A racing quadcopter carries its circuit boards on a deck slung under the arms, and this is that deck.

- Datum: deck centre, x right, y to the tail.
- It hangs from four M2 posts, 4 mm thick, at (±16.3, ±40.6).
- Boards are 36 mm square with M3 holes on a 30.5 mm square, and stand on nylon spacers 6 mm high and 5.5 mm across flats. The buyer fits one in the middle, or two ahead and behind.
- Screws in the deck above, at (±13.7, ±50.3), have 3.8 mm heads and must be reached from below with a key.
- The floor is 4.8 mm below the deck's upper face.
- Leads are tied down beside the boards.
- Boards weigh about 8 g each and pull 0.6 N at full throttle.
- The deck must not conduct. Keep it light.
- Yearly need: 3,000, from a circuit-board maker with no money for new machines.

Bare FR4 insulates the boards and suits the maker's drilling and routing line. At 1.2 mm thick it leaves 3.6 mm to the floor for screw heads, and the boards' load is small.

Three M3 patterns share the centre line, 19.75 mm apart. The outer two are 39.5 mm apart, so two 36 mm boards fit with 3.5 mm between them, and both clear the posts by 0.9 mm. The middle pattern serves a single board.

The sides are 35 mm apart. Round ears carry the holes that come near the edge: 6 mm across at the M3 holes and 5.2 at the posts, which leaves at least 1.4 mm of sheet between each hole and the edge.

The nose corners are clipped and pass 3.5 mm from the axes of the front screws above. The tail ends 7 mm short of the rear ones. A key reaches all four.

Slots 2 mm wide along both sides take cable ties. The boards reach over them but stand 6 mm up, so a tie passes beneath the board and round the deck's side, and holds the lead there. V-slots and a nose hole save weight.

The model, in CadQuery:

```python
"""Bottom plate."""

from math import cos, radians, sin, sqrt
import cadquery as cq

PLATE_T = 1.2
M2_CLEAR = 2.2
M3_CLEAR = 3.2
WHEELBASE, SWEEP = 160, 15
ROOT_AT = 43
ROOT_PITCH = 10
MOTOR_XY = WHEELBASE / 2 / sqrt(2)
CORNERS = [(-1, -1), (1, -1), (1, 1), (-1, 1)]  # front left, front right, rear right, rear left


def on_arms(along, across=0):
    """The same place on all four arms: so far inboard of the motor axis, and so far aside toward nose or tail."""
    a = radians(SWEEP)
    x, y = MOTOR_XY - along * cos(a) - across * sin(a), MOTOR_XY - along * sin(a) + across * cos(a)
    return [(sx * x, sy * y) for sx, sy in CORNERS]


def both_sides(*places):
    return [(side * x, y) for x, y in places for side in (-1, 1)]


LOWER_POSTS = on_arms(ROOT_AT, -ROOT_PITCH / 2)
CHEVRON_REACH, CHEVRON_W, CHEVRON_PITCH, CHEVRON_BLEND = 5, 2.8, 10, 1.2
BOARD_PITCH = 30.5  # standard flight-controller pattern, M3
BOARD_ROWS = (-19.75, 0, 19.75)  # middles of the three patterns
BOARD_EAR_D, POST_EAR_D, EAR_BLEND = 6, 5.2, 1
BOTTOM_HALF_W, (POST_X, POST_Y) = 17.5, LOWER_POSTS[2]
BOTTOM_OUTLINE = [(9.5, -49.5), (BOTTOM_HALF_W, -41.5), (BOTTOM_HALF_W, POST_Y), (POST_X, POST_Y + POST_EAR_D / 2)]
NOSE_BLEND = 2
NOSE_HOLE_D, NOSE_HOLE_Y = 9.5, -40.3
TIE_SLOT_W = 2
BOTTOM_SLOTS = [(8.5, -40, 15), (11.4, -23.5, 9), (11.4, 0, 23), (11.4, 23.5, 9)]  # x, y, length
BOTTOM_CHEVRON_Y, BOTTOM_CHEVRONS = -29.5, 6
SPACERS = [(sx * BOARD_PITCH / 2, sy * BOARD_PITCH / 2) for sx, sy in CORNERS]
BOARD_HOLES = [(x, y + row) for row in BOARD_ROWS for x, y in SPACERS]


def chevron():
    """A cutter for one V-shaped slot that points to the nose."""
    r, d = CHEVRON_REACH, CHEVRON_W / 2 / sqrt(2)
    return (
        cq.Workplane("XY")
        .moveTo(0, 2 * d)
        .lineTo(r - d, r + d)
        .threePointArc((r + d, r + d), (r + d, r - d))
        .lineTo(d, -d)
        .threePointArc((0, -CHEVRON_W / 2), (-d, -d))
        .lineTo(-r - d, r - d)
        .threePointArc((-r - d, r + d), (-r + d, r + d))
        .close()
        .extrude(PLATE_T)
        .edges("|Z")
        .edges(cq.selectors.NearestToPointSelector((0, 2 * d, PLATE_T / 2)))
        .fillet(CHEVRON_BLEND)
    )


plate = (
    cq.Workplane("XY")
    .polyline([*BOTTOM_OUTLINE, *[(-x, y) for x, y in reversed(BOTTOM_OUTLINE)]])
    .close()
    .extrude(PLATE_T)
    .edges("|Z")
    .edges("<Y")
    .fillet(NOSE_BLEND)
    .union(cq.Workplane("XY").pushPoints(BOARD_HOLES).circle(BOARD_EAR_D / 2).extrude(PLATE_T))
    .union(cq.Workplane("XY").pushPoints(LOWER_POSTS).circle(POST_EAR_D / 2).extrude(PLATE_T))
)

# the corners where the ears meet the straight sides
plate = (
    plate.edges("|Z")
    .edges(
        cq.selectors.BoxSelector(
            (-BOTTOM_HALF_W - 0.1, -POST_Y - POST_EAR_D, -1),
            (BOTTOM_HALF_W + 0.1, POST_Y, PLATE_T + 1),
        )
    )
    .fillet(EAR_BLEND)
)

for x, y, length in BOTTOM_SLOTS:
    plate = plate.cut(
        cq.Workplane("XY").pushPoints(both_sides((x, y))).slot2D(length, TIE_SLOT_W, 90).extrude(PLATE_T)
    )

slot = chevron()
for k in range(BOTTOM_CHEVRONS):
    plate = plate.cut(slot.translate((0, BOTTOM_CHEVRON_Y + k * CHEVRON_PITCH, 0)))

result = (
    plate.faces(">Z")
    .workplane(origin=(0, 0, 0))
    .pushPoints([(0, NOSE_HOLE_Y)])
    .hole(NOSE_HOLE_D)
    .pushPoints(BOARD_HOLES)
    .hole(M3_CLEAR)
    .pushPoints(LOWER_POSTS)
    .hole(M2_CLEAR)
)
```
